When a varistor overheats, a low-melting solder joint lets go and a sprung plastic lever carries this conductor away from it. The datum is the centre of the lever's lug, on the lever's flat face.

- The lug is 4 mm high and 2.2 mm wide. It passes through this part and is then headed over to hold it.
- The solder preform, 7 x 3.5 x 0.3 mm, has its lower face 5.65 mm above the datum. It spans 1.6 to 5.1 mm out from the lever's face, with its 7 mm side along the lever.
- A copper braid, compacted to about 2.2 mm, is welded on below the lug, on the side away from the lever.
- The cartridge's wall is about 6 mm out from the lever's face.
- Until release the joint pulls with 6.9 N.
- Surge: 40 kA, about 22,000 A²s. Yearly need: 200,000.

Two faces at right angles are needed, one against the lever and one under the solder, so this is an L of copper strip. It is 7 mm wide, like the solder, and 0.8 mm thick.

The bend has a 0.8 mm inside radius, so its outside curve ends 1.6 mm from the lever's face. That is exactly where the solder starts, and the preform lies on flat metal over all its 3.5 mm.

The slot for the lug is 4.1 x 2.3 mm, with its long side upright, so that 4.7 mm of width remains beside it. This weakest section, 3.76 mm², warms by 0.0051 x 22,000 / 3.76², about 8 K. The joint's 6.9 N acts about 3 mm out from the plate's middle and bends the same section to roughly 40 MPa, which copper holds.

Below the slot, just over 5 mm of plain strip takes the braid's weld. The plate comes from a progressive die and is tinned for soldering.

CAD program (OpenSCAD, mm):

```openscad
// Disconnect plate. The brief's datum, the lug's centre on the lever's face,
// is at [1.3, -39.5, 1.8] here; x points out from the lever, y along it and z up.

$fn = 96;

FOIL_T = 0.5;
LEAD_W = 7;
LEAD_X = 6.4;
HOT_TAB = [-39.5, 8];
SOLDER_T = 0.3;
PLATE_T = 0.8;
SOLDER_Z = HOT_TAB[1] - (FOIL_T + SOLDER_T) / 2;
LEVER_X = [-0.3, 1.3];
PLATE_X = LEVER_X[1] + PLATE_T / 2;
TOE_Z = SOLDER_Z - (SOLDER_T + PLATE_T) / 2;
PLATE_LINE = [[PLATE_X, -5.5], [PLATE_X, TOE_Z], [LEAD_X, TOE_Z]];
LUG = [HOT_TAB[0], 1.8];
LUG_L = 4;
LUG_W = 2.2;

function arc(centre, r, from, to, steps = $fn / 4) =
    [for (i = [0:steps])
        let (a = from + (to - from) * i / steps)
        centre + r * [cos(a), sin(a)]];

// The edge view of a strip that is bent along its middle line:
// up from the first point, then towards +x to the last.
module ribbon(line, thickness, radius) {
    half = thickness / 2;
    centre = line[1] + (radius + half) * [1, -1];
    polygon(concat(
        [line[0] - [half, 0]],
        arc(centre, radius + thickness, 180, 90),
        [line[2] + [0, half], line[2] - [0, half]],
        arc(centre, radius, 90, 180),
        [line[0] + [half, 0]]
    ));
}

// A slot that is upright in y, centred on the origin.
module slot(length, width) {
    hull()
        for (side = [-1, 1])
            translate([0, side * (length - width) / 2])
                circle(d = width);
}

difference() {
    translate([0, HOT_TAB[0], 0])
        rotate([90, 0, 0])
            linear_extrude(LEAD_W, center = true)
                ribbon(PLATE_LINE, PLATE_T, PLATE_T);
    translate([0, LUG[0], LUG[1]])
        rotate([90, 0, 90])
            linear_extrude(LEAD_X)
                slot(LUG_L + 0.1, LUG_W + 0.1);
}
```
